Background: a drone motor's rotor hangs on two tiny ball bearings and lifts the craft by its shaft. Heights are in mm from the motor's mounting face.

- Bearings of 2 bore, inner rings 2.9 outside. The lower one's underside is at 0, the upper one's top at 7.6.
- Under the lower bearing go a 0.2 washer and a DIN 6799 clip, size 1.5, 0.4 thick. End float about 0.1.
- Rotor cap: bore 2 H7 from 8.3 to 11.0, pressed on and held by the press alone.
- Propeller: bore 1.5, standing on the cap, hub 5 high; separate screws drive it.
- The lower end must stay above -2.0.
- Pull 1.8 N upward; torque 23 mN m peak; up to 76,000 rpm.
- 20,000 a year.

A 2 mm journal in ball bearings at this speed has to be hard and round. I use 420 stainless: both ends turned, then hardened, then the diameters ground.

Between bearing and cap I leave a collar, 2.9 mm across and 0.7 mm long. The cap is pressed down on it from above, and it rests on the upper inner ring without reaching the shield. It fixes the cap's height with no gauge.

The cap's seat is 2.02 mm to h5. In a 2 H7 bore that gives 0.006 to 0.020 mm of interference. Above it a short cone leads to the 1.5 mm tip, which stands 3.3 mm into the propeller and centres it.

The clip's groove is 1.5 mm across and 0.5 mm wide, from -0.7 to -0.2, which leaves the 0.1 mm float. The shaft ends at -1.5, and its whole length is 15.8 mm.

The model, in CadQuery:

```python
"""Motor shaft."""

import cadquery as cq

RACE_D = 2.9
TUBE_TOP = 7.6
CAP_UNDER = 8.3
CAP_TOP = 11
SHAFT_D = 2
SHAFT_TIP_D = 1.5
SHAFT_Z0 = -1.5
MOTOR_LENGTH = 15.8
SHAFT_SEAT_D = 2.02
SHAFT_STEP = CAP_TOP - 0.1  # where the tip begins
SHAFT_FLANK = [(SHAFT_D / 2, TUBE_TOP), (RACE_D / 2, TUBE_TOP), (RACE_D / 2, CAP_UNDER), (SHAFT_SEAT_D / 2, CAP_UNDER),
               (SHAFT_SEAT_D / 2, SHAFT_STEP - 0.25), (SHAFT_TIP_D / 2, SHAFT_STEP)]
SHIM_T = 0.2
CLIP_T = 0.4
CLIP_GROOVE_D = 1.5
CLIP_GROOVE_W = 0.5
END_FLOAT = 0.1  # of bearings and shim between the shaft's collar and its clip
CLIP_Z = -SHIM_T - END_FLOAT - CLIP_T
CHAMFER = 0.2


r, tip, groove, top = SHAFT_D / 2, SHAFT_TIP_D / 2, CLIP_GROOVE_D / 2, SHAFT_Z0 + MOTOR_LENGTH
result = (
    cq.Workplane("XZ")
    .polyline([
        (0, SHAFT_Z0), (r - CHAMFER, SHAFT_Z0), (r, SHAFT_Z0 + CHAMFER), (r, CLIP_Z),
        (groove, CLIP_Z), (groove, CLIP_Z + CLIP_GROOVE_W), (r, CLIP_Z + CLIP_GROOVE_W),
        *SHAFT_FLANK, (tip, top - CHAMFER), (tip - CHAMFER, top), (0, top)])
    .close()
    .revolve(360, (0, 0, 0), (0, 1, 0))
)
```
